This hollow shaft takes the roll drive from a motor's pinion to a reducer, while another shaft turns inside it. z runs forward from the rear face of its teeth.

- Pinion: module 1.5, 46 teeth, 69 mm away, ratio 1:1; z −1 to 15.
- Housing bearing 50 × 65 × 7 at z 25, held by a 2 mm spacer and a circlip; all fitted from the front.
- Lip seal 48 × 62 × 8, z 43 to 51; grease behind, dry in front.
- Reducer input: bore 45, 6 mm keyway, z 188 to 228; key 6 × 32.
- Inner shaft, 31.75 across: bearing 30 × 42 × 7 at z 13 to 20, with a snap ring behind it; lip seal 35 × 45 × 7 at z 0 to 7.
- 12 N m peak, 3,300 rpm.
- 300 a year.

Gear, bearing seat, seal track and coupling all share one axis, so they are one piece, turned from tempered 42CrMo4 tube 228 mm long.

Outside, every step falls toward the front: 72 over the teeth, 54, 50 for the bearing, 48 for the seal, then 45.5 and 45 for the reducer. Bearing, spacer and circlip therefore slide on over the smaller lands. The seal's track is hardened and ground, and ends in a ramp down to 45.5 mm so that the lip isn't cut.

Inside, seats for the second seal and bearing open to the rear. The 34.9 mm bore beyond clears the inner shaft by 1.6 mm all round.

The teeth are 14 mm wide. At 12 N m they carry about 350 N, some 41 MPa at the root. The wall is thinnest under the keyseat, about 1.5 mm, which is acceptable only because the torque is so small.

The model, in build123d:

```python
"""Roll shaft. Here z starts 147 mm behind the rear face of the teeth: the brief's z 0 is the program's 147."""

import math
from dataclasses import dataclass
from typing import NamedTuple
from build123d import *

class Motor(NamedTuple):
    square: float
    length: float
    flange: float
    cap: float  # the encoder's cap: diameter
    cap_length: float
    pilot: float
    circle: float
    bolt: int
    shaft: float
    shaft_length: float
    key: tuple
    end_screw: int
    socket: float  # the power socket's thread


class Teeth(NamedTuple):
    module: float
    count: int

    @property
    def pitch(self):
        return self.module * self.count

    @property
    def tip(self):
        return self.module * (self.count + 2)

    @property
    def inner_tip(self):
        return self.module * (self.count - 2)


class Ring(NamedTuple):
    bore: float
    outside: float
    width: float

    @property
    def journal(self):
        return self.bore + TIGHT

    @property
    def seat(self):
        return self.outside + SLIDE


CENTRE = (0, 0)
PLAY = 0.04
TIGHT, SLIDE = 0.01, 0.02  # a bearing's inner ring is pressed on its shaft, and its outer ring slides into its seat
LEAD_IN = 0.5
BACKLASH = 0.06  # off each tooth
KEYS = {4: (4, 2.5, 1.8), 5: (5, 3, 2.3), 6: (6, 3.5, 2.8), 8: (7, 4, 3.3), 10: (8, 5, 3.3)}  # DIN 6885 by width: height, depth in shaft, in hub
CIRCLIPS = {12: (1, 11.5, 1.1, 1.8, 3.3, 1.7, 2.4), 28: (1.5, 26.6, 1.6, 3.2, 4.7, 2, 4.2),
            50: (2, 47, 2.15, 5.1, 6.9, 2.5, 5)}  # DIN 471 by shaft: thickness, groove, its width, back, lug, plier holes, gap
SNAP_RING = (1.5, 43.2, 1.6, 2.3, 10)  # SB 42, without lugs: thickness, groove, its width, back, gap
WRIST_MOTOR = Motor(100, 175, 10, 84, 34, 95, 115, 8, 19, 55, (6, 32), 6, 17)
ROLL_HOLLOW = 45
ROLL_INPUT_OUT = 50
SHAFT_TEETH = {"roll": Teeth(1.5, 46), "bend": Teeth(1.5, 46), "turn": Teeth(1.5, 38)}
BEARINGS = {"6820": Ring(100, 125, 13), "6810": Ring(50, 65, 7), "6808": Ring(40, 52, 7), "6806": Ring(30, 42, 7), "6801": Ring(12, 21, 5), "6701": Ring(12, 18, 4),
            "6010": Ring(50, 80, 16), "6006": Ring(30, 55, 13), "6001": Ring(12, 28, 8)}
SLEEVE_SEAL, WRIST_SEAL = Ring(80, 100, 10), Ring(60, 80, 8)
ROLL_SEAL, TUBE_SEAL, TURN_SEAL, STUB_SEAL, SMALL_SEAL = SHAFT_SEALS = Ring(48, 62, 8), Ring(35, 45, 7), Ring(12, 19, 5), Ring(40, 55, 7), Ring(16, 24, 7)
TRACK_RINGS = {TUBE_SEAL: Ring(30, 35, 13), SMALL_SEAL: Ring(12, 16, 13)}  # hardened rings, pressed on shafts for seals to run on
SEAL_RAMPS = {SLEEVE_SEAL: (75.5, 6), WRIST_SEAL: (56, 4.5), ROLL_SEAL: (45.5, 4), TUBE_SEAL: (32, 3), STUB_SEAL: (36.5, 3),
              SMALL_SEAL: (14, 2)}  # DIN 3760: the diameter at which a shaft enters the lip, and the cone's length
WHEEL_BACK, WHEEL_FACE = {"turn": 107, "bend": 127, "roll": 147}, 14
NOSE_BACK = 172
NOSE_FRONT = 385
ROLL_BEARING = NOSE_BACK
NOSE_HUB_END = 202
RING_SPACERS = {"12": Ring(12.1, 14.5, 2), "12x13": Ring(12.1, 16, 13), "30": Ring(30.1, 33, 6), "30x36": Ring(30.05, 36, 6),
                "50": Ring(50.1, 54, 2)}  # beside bearings' inner rings


def point(side, at, level):
    return {"X": (level, at[0], at[1]), "Y": (at[0], level, at[1]), "Z": (at[0], at[1], level)}[side[1]]


def sign(side):
    return 1 if side[0] == "+" else -1


def spot(side, at=CENTRE, level=0):
    """A place on a face, with z pointing out of it."""
    return Plane(point(side, at, level), (0, 1, 0) if side[1] == "X" else (1, 0, 0), point(side, CENTRE, sign(side))).location


def polar(radius, angle, at=CENTRE):
    return at[0] + radius * math.cos(math.radians(angle)), at[1] + radius * math.sin(math.radians(angle))


def spun(outline, axis="Z", at=CENTRE):
    """A solid of revolution from its half section: (diameter, level) or (diameter, level, corner radius)."""
    with BuildSketch(mode=Mode.PRIVATE) as half:
        with BuildLine():
            Polyline([(row[0] / 2, row[1]) for row in outline], close=True)
        make_face()
        for d, level, radius in (row for row in outline if len(row) == 3):
            fillet(half.vertices().sort_by_distance((d / 2, level, 0))[0], radius)
    place = spot("+" + axis, at)
    return Solid.revolve((place * Plane.XZ.location) * half.sketch.face(), 360, Axis(place))


def rod(axis, at, diameter, start, end):
    return Solid.make_cylinder(diameter / 2, abs(end - start), Plane(spot("+" + axis, at, min(start, end))))


@dataclass
class Keyseat:
    """A closed seat to DIN 6885 on the +x side of a shaft along z."""
    shaft: float
    key: tuple
    middle: float

    @property
    def floor(self):
        return self.shaft / 2 - KEYS[self.key[0]][1]

    def place(self):
        return Plane((self.floor, 0, self.middle), (0, 0, 1), (1, 0, 0)).location

    def solids(self):
        return [self.place() * make_key(*self.key)]


def cut(*features):
    for feature in features:
        add(feature.solids(), mode=Mode.SUBTRACT)


def steps(start, *lands, inside=False, lead=LEAD_IN):
    """A turned outline from its lands (diameter, level where it ends), with a lead-in on every open corner."""
    way, outline = -1 if inside else 1, []
    for k, (d, end) in enumerate(lands):
        before, after = (min(lead, way * (d - lands[j][0]) / 4) if 0 <= j < len(lands) else lead for j in (k - 1, k + 1))
        outline += [(d - 2 * way * before, start), (d, start + before)] if before > 0 else [(d, start)]
        outline += [(d, end - after), (d - 2 * way * after, end)] if after > 0 else [(d, end)]
        start = end
    return outline


class Turned(NamedTuple):
    """A round piece along z: outside and inside as (diameter, level), rising; grooves outside and reliefs inside as (diameter, from, width).
    A 45 degree corner of the size "rounded" is a quarter circle that runs into the smaller diameter."""
    outside: list
    inside: list = ()
    grooves: list = ()
    reliefs: list = ()
    rounded: float = 0

    def is_arc(self, a, b):
        return self.rounded > 0 and math.isclose(abs(a[0] - b[0]), 2 * self.rounded) and math.isclose(abs(a[1] - b[1]), self.rounded)

    def solid(self):
        outline = []
        for at in [*self.outside, *reversed(self.inside or [(0, self.outside[0][1]), (0, self.outside[-1][1])])]:
            if outline and self.is_arc(outline[-1], at):
                (small, _), (_, level) = sorted([outline.pop(), at])
                at = small, level, self.rounded
            outline.append(at)
        body, widest = spun(outline), max(d for d, _ in self.outside)
        for d, start, width in self.grooves:
            body = body.cut(spun([(d, start), (widest, start), (widest, start + width), (d, start + width)]))
        for d, start, width in self.reliefs:
            body = body.cut(rod("Z", CENTRE, d, start, start + width))
        return body


def circlip_groove(shaft, face, way):
    """The groove that holds a hub's face, on that side of it."""
    _, groove, width, *_ = CIRCLIPS[shaft]
    return groove, face if way > 0 else face - width, width


def keyway(bore, width, start, end):
    return Solid.make_box(bore / 2 + KEYS[width][2], width, end - start, Plane((0, -width / 2, start)))


def flank(module, count, backlash=BACKLASH, over=0):
    """An involute flank of 20 degrees from root to tip: (radius, degrees from the tooth's middle)."""
    pitch = module * count / 2
    base, root, tip = pitch * math.cos(math.radians(20)), pitch - 1.25 * module, pitch + module + over
    involute = lambda radius: math.tan(angle := math.acos(min(1, base / radius))) - angle
    half = (math.pi * module / 2 - backlash) / (2 * pitch) + involute(pitch)
    return [(radius, math.degrees(half - involute(radius))) for radius in (root + (tip - root) * k / 4 for k in range(5))]


def tooth_gap(module, count, backlash=BACKLASH):
    """The gap that is centred on +x."""
    side = [(radius, 180 / count - angle) for radius, angle in flank(module, count, backlash, 0.1 * max(module, 1))]
    with BuildSketch(mode=Mode.PRIVATE) as gap:
        with BuildLine():
            left, right = Spline([polar(r, a) for r, a in side]), Spline([polar(r, -a) for r, a in side])
            Line(left @ 0, right @ 0)
            Line(left @ 1, right @ 1)
        make_face()
    return gap.sketch.face()


def round_the_axis(gap, count):
    return [Rot(0, 0, (k + 0.5) * 360 / count) * gap for k in range(count)]


class Gear(NamedTuple):
    """A spur gear: its blank, its teeth and their span, its bore and key."""
    blank: Turned
    teeth: Teeth
    span: tuple
    bore: float = 0
    key: int = 0


def spur_gear(gear):
    with BuildPart(mode=Mode.PRIVATE) as wheel:
        add(gear.blank.solid())
        gap = Solid.extrude(Pos(0, 0, gear.span[0]) * tooth_gap(*gear.teeth), (0, 0, gear.span[1] - gear.span[0]))
        add(round_the_axis(gap, gear.teeth.count), mode=Mode.SUBTRACT)
        if gear.key:
            add(keyway(gear.bore, gear.key, gear.blank.outside[0][1], gear.blank.outside[-1][1]), mode=Mode.SUBTRACT)
    return wheel.part


def seal_track(seal, end):
    """The end of a turned outline, over which a lip seal slides on."""
    tip, length = SEAL_RAMPS[seal]
    return [(seal.bore, end - length), (tip, end)]


ROLL_SEAT_END = ROLL_BEARING + BEARINGS["6810"].width
ROLL_BACK, ROLL_COUPLING = WHEEL_BACK["roll"], NOSE_FRONT - ROLL_INPUT_OUT
TUBE_TRACK = WHEEL_BACK["bend"] + WHEEL_FACE
TUBE_SEAT = TUBE_TRACK + TRACK_RINGS[TUBE_SEAL].width + RING_SPACERS["30"].width  # of the inner shaft's bearing
ROLL_SHAFT_BORE, TUBE_SEAT_END = 34.925, TUBE_SEAT + BEARINGS["6806"].width
ROLL_CIRCLIP = ROLL_SEAT_END + RING_SPACERS["50"].width
ROLL_TRACK = (ROLL_CIRCLIP + 7, NOSE_HUB_END + 2)
ROLL_SHAFT = Gear(Turned(
    [*steps(ROLL_BACK, (SHAFT_TEETH["roll"].tip, ROLL_BACK + WHEEL_FACE), (54, ROLL_BEARING), (BEARINGS["6810"].journal, ROLL_TRACK[0]), (ROLL_SEAL.bore, ROLL_TRACK[1]))[:-2],
     *seal_track(ROLL_SEAL, ROLL_TRACK[1]), (SEAL_RAMPS[ROLL_SEAL][0], ROLL_COUPLING - 3), *steps(ROLL_COUPLING - 2, (ROLL_HOLLOW - PLAY, ROLL_COUPLING + 40))[1:]],
    steps(ROLL_BACK, (TUBE_SEAL.outside, ROLL_BACK + TUBE_SEAL.width), (BEARINGS["6806"].seat, TUBE_SEAT_END), (39, TUBE_SEAT_END + 2), (ROLL_SHAFT_BORE, ROLL_COUPLING + 40), inside=True),
    [circlip_groove(BEARINGS["6810"].bore, ROLL_CIRCLIP, 1)], [(SNAP_RING[1], TUBE_SEAT - SNAP_RING[2], SNAP_RING[2])]), SHAFT_TEETH["roll"], (ROLL_BACK, ROLL_BACK + WHEEL_FACE))
ROLL_KEYSEAT = Keyseat(ROLL_HOLLOW, WRIST_MOTOR.key, ROLL_COUPLING + 20)


def make_key(width, length):
    with BuildPart(mode=Mode.PRIVATE) as key:
        with BuildSketch():
            SlotOverall(length, width)
        extrude(amount=KEYS[width][0])
    return key.part


with BuildPart() as shaft:
    add(spur_gear(ROLL_SHAFT))
    cut(ROLL_KEYSEAT)

result = shaft.part
```
